A small brushed motor drives a toy's gearbox through a crown gear, and this pinion sits on the motor's shaft.

Datum is the crown gear's axis, which the shaft's axis meets at a right angle. The shaft is plain, 2 mm across, and ends 3.5 mm from the datum. The motor's face is at 12.5 mm and has a boss 6.1 mm across and 1.6 mm high.

The crown has 28 straight-sided teeth of module 0.5, 1.05 mm high, between radii of 6.8 and 7.65 mm. They stand on a disc whose face is 2.7 mm from the shaft's axis. The crown has end play: from there it can move 0.05 mm away from the shaft and 0.35 mm toward it. A hub on the crown reaches out to radius 3.1 mm.

The stage must reduce 3.5 to 1. The motor turns at about 8500 rpm in ordinary use, and gives 0.7 mN m at its rated load and 2.7 when stalled. The mesh is greased once, for life. Yearly need: 200,000.

A ratio of 3.5 on 28 teeth leaves eight teeth, and so few are cut deep at the root. The profile is therefore shifted outward by 0.3 of the module. The root radius grows from 1.38 to 1.53 mm, which leaves 0.54 mm of wall over the bore. The tips reach 2.58 mm and still clear the crown's disc by 0.12 mm. The crown's end play can close that gap while the mesh is idle, and the disc then touches the tips lightly. Under load the sloping teeth push the crown away, and the gap is 0.17 mm.

Load is slight: stalled, a tooth carries 2.7 / 2 = 1.35 N. Moulded acetal takes that, and runs quietly at this speed.

The bore is 0.03 mm under the shaft and has a 0.3 mm lead-in at the motor's end. The pinion is 5.6 mm long, far more than the 0.85 mm of mesh, because the press fit needs the length. Pressed flush with the shaft's end, it covers 3.5 to 9.1 mm from the datum. That spans the crown's teeth and stays 1.8 mm off the motor's boss, so a flat anvil sets its place without a gauge.

The model, in build123d:

```python
"""Motor pinion, drawn about the shaft's axis. z = 0 is the end flush with the shaft's, 3.5 mm from the crown gear's axis; z rises toward the motor."""

import math
from build123d import *

def tan(degrees):
    return math.tan(math.radians(degrees))


def polar(r, degrees, centre=(0, 0)):
    return centre[0] + r * math.cos(math.radians(degrees)), centre[1] + r * math.sin(math.radians(degrees))


PIN_DRAFT = 0.6
PRESS = 0.03
LEAD_IN = 0.4
PLAN = Plane.XY
MODULE, SHIFT, BACKLASH = 0.5, 0.3, 0.12
MOTOR_TEETH = 8
MOTOR_PINION = 5.6
SHAFT_D = 2
SHAFT_CHAMFER = 0.3


def post(plane, at, d, start, end, draft=PIN_DRAFT):
    """A round boss or core pin square to the plane: d across at start, narrowing by the draft toward end."""
    base = Plane((*at, start), (1, 0, 0), (0, 0, math.copysign(1, end - start)))
    length = abs(end - start)
    return plane * (Solid.make_cone(d / 2, d / 2 - tan(draft) * length, length, base) if draft else Solid.make_cylinder(d / 2, length, base))


def lead_in(plane, at, d, mouth, way, size=LEAD_IN):
    """The chamfer at the mouth of a bore of d, which runs that way along the plane's normal."""
    return post(plane, at, d + 2 * size + 0.2, mouth - 0.1 * way, mouth + (size + 0.1) * way, 45)


def gear_face(count, shift):
    """Involute teeth, pressure angle 20 degrees, with one tooth on the x axis."""
    pitch, angle = MODULE * count / 2, math.radians(20)
    base, root, tip = pitch * math.cos(angle), pitch - MODULE * (1.25 - shift), pitch + MODULE * (shift + (0.85 if shift > 0 else 1))
    involute = lambda r: math.tan(a := math.acos(base / max(r, base))) - a
    half = lambda r: math.degrees((MODULE * (math.pi / 2 + 2 * shift * math.tan(angle)) - BACKLASH / 2) / (2 * pitch) + involute(pitch) - involute(r))
    edges = []
    for k in range(count):
        left, right = ([polar(r, 360 * k / count + way * half(r)) for r in (root, (root + 2 * tip) / 3, tip)] for way in (-1, 1))
        edges += [Edge.make_three_point_arc(*left), Edge.make_line(left[2], right[2]), Edge.make_three_point_arc(*right[::-1]),
                  Edge.make_line(right[0], polar(root, 360 * (k + 1) / count - half(root)))]
    return Face(Wire(edges))


def teeth(count, shift, start, end):
    return Solid.extrude(Pos(0, 0, start) * gear_face(count, shift), (0, 0, end - start))


with BuildPart() as pinion:
    add(teeth(MOTOR_TEETH, SHIFT, 0, MOTOR_PINION))
    Cylinder((SHAFT_D - PRESS) / 2, 40, mode=Mode.SUBTRACT)
    add(lead_in(PLAN, (0, 0), SHAFT_D - PRESS, MOTOR_PINION, -1, SHAFT_CHAMFER), mode=Mode.SUBTRACT)

result = pinion.part
```
